A camera rides beside the robot's tool and needs a bracket that keeps its aim. The origin is the centre of a 10 mm cable hole in a flat on the arm; x points out from the flat, y sideways, z toward the tool.

The flat has four M3 threads at y ±9, z ±6. The camera is 29 mm square, looks along +z, has its back at z = 15 and its axis at x = 35, with four M3 threads at ±10 and a plug in the middle. A light board stands on four M3 pillars at x = 15 and 51, y ±18.5, also from z = 15. Its leads come past at x = 14. The cover's two screw bosses meet the bracket from below at x = 31, y ±19, z = 11.

For the first 2.6 mm from the flat, the bracket passes a 31 mm wide opening that starts at z = −11. Beyond that it may be ±27 wide and reach x = 60, in a room whose outer corners are rounded to a 16 mm radius. Allow for a 50 N knock at the outer end. 1,000 a year.

The faces ask for an L: an upright leg on the flat and a shelf under the camera. The leg is 5 mm thick and the shelf 4 mm, with its top at z = 15 and its underside at z = 11, where the cover's bosses meet it.

The leg starts 26 mm wide to pass the opening. The sides then flare to 46 mm, so the shelf reaches the pillars and the cover screws. It ends at x = 56.

A 50 N knock there bends the shelf most beside the leg, where it is 35 mm wide: 50 × 51 / (35 × 4² / 6) = 27 MPa, which is little for 6061-T6.

Folded sheet would be cheaper, but the upper screw heads end only 2.3 mm under the shelf, and a 4 mm bend radius would lift them off the leg. So the bracket is milled from a block, which also keeps the two faces square for the camera's aim. The shelf has a 14 mm hole for the camera's plug and an 8 mm one for the light's leads.

The model, in CadQuery:

```python
"""Camera bracket. The brief's origin, the centre of the cable hole, lies here at x = 41, z = 75; the axes point the same way."""

import cadquery as cq

END_FLAT = 41
LENS_X = 76
BRACKET = dict(thick=4, leg_thick=5, top=64, shelf=86, out=97, leg=13, half=23, flare=52, corner=4)
LIGHT_WAY = (55, 0)  # the light's leads pass the shelf
BRACKET_SCREWS, BRACKET_WAY = [(y, z) for y in (-9, 9) for z in (69, 81)], (10, 75)  # y and z; the cable hole's size and z
CAMERA_SCREWS = 10
HOOD_BOSSES = ((72, -19), (72, 19))
NOSE_PILLARS = [(x, y) for x in (56, 92) for y in (-18.5, 18.5)]
SHELF_Z = BRACKET["shelf"] + BRACKET["thick"]

CAMERA_FIXINGS = [(LENS_X + x, y) for x in (-CAMERA_SCREWS, CAMERA_SCREWS) for y in (-CAMERA_SCREWS, CAMERA_SCREWS)]

b = BRACKET
side = [(END_FLAT, b["leg"]), (b["flare"], b["half"]), (b["out"], b["half"])]
bracket = (
    cq.Workplane("XY", origin=(0, 0, b["top"]))
    .polyline([(x, -y) for x, y in side] + side[::-1])
    .close()
    .extrude(SHELF_Z - b["top"])
    .edges("|Z and (not <X)")
    .fillet(b["corner"])
)
bracket = bracket.cut(
    cq.Workplane("XY", origin=(END_FLAT + b["leg_thick"], 0, b["top"]))
    .box(b["out"], 2 * b["half"], b["shelf"] - b["top"], centered=(False, True, False))
)

shelf_face = cq.Workplane("XY", origin=(0, 0, SHELF_Z))
bracket = (
    bracket.copyWorkplane(shelf_face)
    .pushPoints([*CAMERA_FIXINGS, *HOOD_BOSSES])
    .hole(3.4, b["thick"])  # screws
    .copyWorkplane(shelf_face)
    .pushPoints([(LENS_X, 0)])
    .hole(14, b["thick"])  # camera plug
    .copyWorkplane(shelf_face)
    .pushPoints([LIGHT_WAY])
    .hole(8, b["thick"])  # light leads
    .copyWorkplane(shelf_face)
    .pushPoints(NOSE_PILLARS)
    .hole(3, b["thick"])  # pillars, tapped M3
)

leg_face = cq.Workplane("YZ", origin=(END_FLAT + b["leg_thick"], 0, 0))
bracket = (
    bracket.copyWorkplane(leg_face)
    .pushPoints(BRACKET_SCREWS)
    .hole(3.4, b["leg_thick"])  # bracket screws
    .copyWorkplane(leg_face)
    .pushPoints([(0, BRACKET_WAY[1])])
    .hole(BRACKET_WAY[0], b["leg_thick"])  # cables
)

result = bracket
```
